Design the moving core of a 24 V solenoid that shifts a hydraulic spool by 2 mm. It runs submerged in oil. Positions are from the pole's face, toward the rear.

- Guide: a tube, 16 mm bore; non-magnetic stainless steel from 1.6 to 9.6 mm, so that the flux must pass through the armature, and mild steel behind that.
- Pole: a rim of 16.1 mm bore stands 1.6 mm high round its face. In the face is a recess 11.7 mm across and 1.2 mm deep.
- Shim: 0.2 mm thick with a 12.5 mm hole, lying on the pole's face; it stops the armature.
- Push pin: 4 mm hexagon on the axis, its end at 1.0 mm at rest.
- Load: spring 9 N at rest, 13 N at mid-stroke and 17 N at the end. About 21 N of flow force joins at mid-stroke.
- Coil's rear steel ring: from 21.2 to 25.2 mm.
- Hand override pin: its face at 26.7 mm; leave 0.5 mm free.
- Shift within 100 ms, return within 50 ms, 150 times a minute, without sticking to the tube.
- 20,000 a year.

The load jumps at mid-stroke, so the pull must have risen by then. A nose 11.5 mm across and 1.2 mm long meets the pole's recess after 1 mm of travel and enters it with 0.1 mm all round. I estimate 40 N at that point with a hot coil and low supply, against 13 + 21 = 34 N; this is to be tested. At the end of the stroke the nose is still 0.2 mm off the recess floor, so the shim takes the stop.

The body is 15.9 mm across and 24 mm long. Shifted, it still reaches about 3 mm into the coil's 4 mm rear ring.

The gap round it is only π × 15.95 × 0.05 = 2.5 mm² for the displaced oil. Two slots, 2.4 mm wide and 3 mm deep, add 14 mm². They reach inside the edge of the shim's hole, so the shim cannot close them completely.

It is turned from free-cutting steel, slotted and ground. Non-magnetic electroless nickel keeps it from clinging to the tube.

The model, in CadQuery:

```python
"""Armature. z = 0 is the body's front face, at rest 2.2 mm behind the pole's face; z runs toward the rear."""

import cadquery as cq

SIDES = (-1, 1)
NOSE_D = 11.5
NOSE_L = 1.2
ARMATURE_D, ARMATURE_L, ARMATURE_EDGE, SLOT_W, SLOT_DEEP = 15.9, 24, 0.2, 2.4, 3

armature = (
    cq.Workplane("XY")
    .circle(ARMATURE_D / 2)
    .extrude(ARMATURE_L)
    .edges("%CIRCLE")
    .chamfer(ARMATURE_EDGE)
)
nose = cq.Workplane("XY").circle(NOSE_D / 2).extrude(-NOSE_L)
slots = (  # oil slots
    cq.Workplane("XY", origin=(0, 0, -NOSE_L))
    .pushPoints([(0, s * ARMATURE_D / 2) for s in SIDES])
    .rect(SLOT_W, 2 * SLOT_DEEP)
    .extrude(NOSE_L + ARMATURE_L)
)

result = armature.union(nose).cut(slots)
```
